To zero a robot axis, a fitter screws a probe onto a small holder and presses its pin toward a mark. Design the holder.

- Datum: the host's seat face. A tapped M12 hole in cast aluminium, at least 18 mm long, leads down from it to the mark, whose top is 36 mm below the seat. On one of the three axes a 3 mm steel plate with a 13 mm hole forms the seat, and the thread begins under it.
- The pin's shank is 3.96 mm thick, and its tip parks 35 mm below the seat. Its head is 9 mm across and occupies 16 to 20.5 mm above the seat. A 7 mm clip on the shank parks it against the holder's lower end, 30 mm below the seat.
- The pin must travel 3 mm and stop there.
- The return spring is 7 mm across and 14 mm long when parked.
- The probe, or a cap, screws on with an M16×1.5 thread and has 16 mm of depth.
- Greased, indoors, used for years without seizing.
- 4,500 a year.

Everything here is round, so the holder is turned from bar, with threads at both ends. Brass C360 cuts cleanly and does not rust onto a steel pin. In damp it would make the aluminium round it corrode and grip the thread, so the M12 thread is greased too before it goes in.

The M12 shank is 30 mm long and guides the pin in a 4 mm bore almost to its tip. The spring stands in a 7.5 mm bore whose floor is 2 mm above the seat. At 13 mm the bore widens to 9.5 mm, and that step stops the head after 16 − 13 = 3 mm. The spring never has to act as the stop.

A collar 20 mm across and 5 mm thick seats on the host. Two flats, 17 mm apart, take a spanner, and they miss the 16 mm nose above. The nose is 15 mm long, so cap and probe seat on the collar. Each thread ends in a 4 mm relief beside the collar; the thinnest wall there is (9.7 − 4) / 2 = 2.85 mm.

The part in CadQuery (millimetres):

```python
"""Gauge cartridge."""

import cadquery as cq

CARTRIDGE_THREAD, CARTRIDGE_SHANK, CARTRIDGE_COLLAR, CARTRIDGE_NOSE, GAUGE_PIN = 12, 30, (20, 5), (16, 15), 4
GAUGE_TRAVEL = 3

CARTRIDGE_TOP, CARTRIDGE_ROOM, CARTRIDGE_MOUTH, CARTRIDGE_FLATS, GAUGE_SPRING = CARTRIDGE_COLLAR[1] + CARTRIDGE_NOSE[1], 7.5, 9.5, 17, 14
SPRING_SEAT = CARTRIDGE_TOP - GAUGE_SPRING - 4
RELIEF = (2.3, 4)
PIN_STOP = SPRING_SEAT + GAUGE_SPRING - GAUGE_TRAVEL

result = (
    cq.Workplane("XY", origin=(0, 0, -CARTRIDGE_SHANK))
    .circle(CARTRIDGE_THREAD / 2).extrude(CARTRIDGE_SHANK - RELIEF[1])
    .faces(">Z").workplane().circle((CARTRIDGE_THREAD - RELIEF[0]) / 2).extrude(RELIEF[1])
    .faces(">Z").workplane().circle(CARTRIDGE_COLLAR[0] / 2).extrude(CARTRIDGE_COLLAR[1])
    .faces(">Z").workplane().circle((CARTRIDGE_NOSE[0] - RELIEF[0]) / 2).extrude(RELIEF[1])
    .faces(">Z").workplane().circle(CARTRIDGE_NOSE[0] / 2).extrude(CARTRIDGE_NOSE[1] - RELIEF[1])
    .faces("<Z or >Z").edges().chamfer(1)
    .faces(">Z").workplane().hole(CARTRIDGE_MOUTH, CARTRIDGE_TOP - PIN_STOP)
    .faces(">Z").workplane().hole(CARTRIDGE_ROOM, CARTRIDGE_TOP - SPRING_SEAT)
    .faces(">Z").workplane().hole(GAUGE_PIN)
    .intersect(cq.Workplane("XY").box(CARTRIDGE_FLATS, 2 * CARTRIDGE_COLLAR[0], 4 * CARTRIDGE_SHANK))
)
```
